- Steers a small aircraft, swinging 25° each way behind its fin.
- Datum: the hinge line, on the fin's left face, where it meets the flat deck below.
- Fin: 16 mm thick, 322 mm high, ending 1 mm ahead of the hinge line.
- Deck: reaches 78 mm aft and must not be touched.
- Hinge: a tape on the left face that reaches 12.5 mm behind the hinge line. At rest the rudder's taped face leans 5.5° to the right of straight aft, which centres the rudder behind the fin.
- Control horn: a 2 mm plate bonded in from the right, 82 mm above the deck. Its foot runs from 15 to 31 mm behind the hinge line.
- Area at least 0.02 m².
- Air load 0.15 N m; the servo can push to 1.15 N m.
- Rain, sun, knocks from grass. Build rate: 30 a year.

A light wedge with one flat face for the tape is easily routed from rigid foam, then sealed and painted. It stands 320 mm high, 2 mm clear of the deck, with a chord of 77 mm at the bottom and 67 mm at the top: 0.023 m².

From 14.5 mm near the hinge it thins at 11° to a trailing edge of 1.4 mm at the bottom and, as the chord is shorter there, 3.3 mm at the top. Hinged on its left face, it would jam against the fin when it swings right. The front is therefore bevelled by 30°, which leaves about 1.7 mm at full travel.

The horn's foot drops into a slot 2 mm wide and 18 mm long. The slot stops 7 mm short of the taped face, so that face stays whole.

CAD program (OpenSCAD, mm):

```openscad
// Rudder.
//
// The origin is on the hinge line at the rudder's foot, 2 mm above the deck. x runs up, y aft along the taped face, z to the right.

$fn = 96;
eps = 0.01;

TRAILING_EDGE = 1.4;
HINGE_GAP = 2;
HINGE_BEVEL = 30;
RUDDER_HORN_X = 80;
HORN_T = 2;
HORN_FLOOR = 7;
HORN_FOOT = [15, 31];
DECK_Z = 10;
RUDDER_Z = 12;
RUDDER_WEDGE = 11;
FIN = [[0, 166], [278, 121], [296, 116], [309, 106], [317, 90], [322, 62]];  // height, chord ahead of the hinge
RUDDER_CHORD = 77;
RUDDER_TIP_CHORD = 67;
TIP_R = 8;
FOOT_R = 3;

RUDDER_SPAN = FIN[len(FIN) - 1][0] + DECK_Z - RUDDER_Z;
TAPER = atan((RUDDER_CHORD - RUDDER_TIP_CHORD) / RUDDER_SPAN);

function arc(centre, r, from, to, steps = 24) =
    [for (i = [0:steps])
        let (a = from + (to - from) * i / steps)
        centre + r * [cos(a), sin(a)]];

// Centre of a corner radius that touches the trailing edge, at height x
function corner_centre(x, r) = [x, RUDDER_CHORD - x * tan(TAPER) - r / cos(TAPER)];

module flap_section(chord, wedge) {
    nose = HINGE_GAP / 2;
    peak = (TRAILING_EDGE + (chord - nose) * tan(wedge)) / (1 + tan(HINGE_BEVEL) * tan(wedge));
    polygon([
        [nose, 0],
        [chord, 0],
        [chord, TRAILING_EDGE],
        [nose + peak * tan(HINGE_BEVEL), peak]
    ]);
}

module rudder_plan() {
    polygon(concat(
        [[0, HINGE_GAP / 2], [RUDDER_SPAN, HINGE_GAP / 2]],
        arc(corner_centre(RUDDER_SPAN - TIP_R, TIP_R), TIP_R, 0, 90 - TAPER),
        arc(corner_centre(FOOT_R, FOOT_R), FOOT_R, 90 - TAPER, 180)
    ));
}

module horn_slot(x) {
    hull()
        for (y = HORN_FOOT)
            translate([x, y])
                circle(d = HORN_T);
}

difference() {
    intersection() {
        translate([-10, 0, 0])
            rotate([90, 0, 90])
                linear_extrude(RUDDER_SPAN + 20)
                    flap_section(RUDDER_CHORD, RUDDER_WEDGE);
        translate([0, 0, -eps])
            linear_extrude(20)
                rudder_plan();
    }
    translate([0, 0, HORN_FLOOR])
        linear_extrude(12)
            horn_slot(RUDDER_HORN_X);
}
```
